Each wheel bogie of a tracked carrier rocks about a cross shaft between two rails. The part wanted is the bogie's hub, which turns on that shaft.

Positions are from the hub's middle.
- The rails' inner faces are 208 mm to either side.
- The shaft is 19.8 mm in diameter and fixed.
- A plastic bush goes into each end: 25.1 mm outside diameter, 25 mm long, with a 3.2 mm flange that runs against the rail. It is a press fit.
- Two 4 mm rocker plates with 30.3 mm holes are welded on, their inner faces 35 mm either side.
- A 40 mm wide spring plate is welded underneath, centred 177 mm to one side, with its top 15 mm below the axis.
- Load: up to 2.0 kN from the rocker plates, shared by both bushes, and 550 N along the axis.
- Slow rocking, 12 degrees each way, in mud.
- 120 hubs a year.

The bushes sit at the ends and the rocker plates near the middle, so this is a beam. Each end carries 1.0 kN, 155 mm from a plate: 155 N m. Tube of 30 mm outside and 24 inside takes that at about 100 MPa. I use S355, which welds well and leaves a good margin.

The length is 409 mm. With two 3.2 mm flanges that makes 415.4 between rails 416 apart, so the bogie has 0.6 mm of side play, and the flanges take the side force.

Each end is faced and bored on the lathe. The bush seat is 25 mm in diameter and 26 deep, 1 mm more than the bush, with a 0.5 mm lead-in. Welding on the rockers can pull the tube out of true, so the seats are only rough-bored at first, to 24.7, and reamed to size once the bogie is welded. A reamer by itself follows the hole it finds, so it runs on a guide bar centred in the other end's bore, which brings the two seats into line. It has 0.15 mm a side to cut; a tube whose seats lie further out than that is straightened first. The rough bore runs 2 mm deeper, to let the reamer run out.

The model, in CadQuery:

```python
"""Pivot tube."""

import cadquery as cq

LEAD_IN = 0.5
PIVOT_TUBE_D, PIVOT_TUBE_BORE, PIVOT_TUBE_ROUGH, PIVOT_TUBE_L = 30, 24, 24.7, 409
BUSH_D = 25
BUSH_L = 25


def turned(*points):
    """A turned piece from its outline (radius, z)."""
    return cq.Workplane("XZ").polyline(points).close().revolve(360, (0, 0), (0, 1))


half, seat, bore = PIVOT_TUBE_L / 2, PIVOT_TUBE_L / 2 - BUSH_L - 1, BUSH_D / 2
end = [
    (PIVOT_TUBE_BORE / 2, seat - 2),
    (PIVOT_TUBE_ROUGH / 2, seat - 2),
    (PIVOT_TUBE_ROUGH / 2, seat),
    (bore, seat),
    (bore, half - LEAD_IN),
    (bore + LEAD_IN, half),
    (PIVOT_TUBE_D / 2, half),
]

result = turned(*end, *[(r, -z) for r, z in end[::-1]])
```
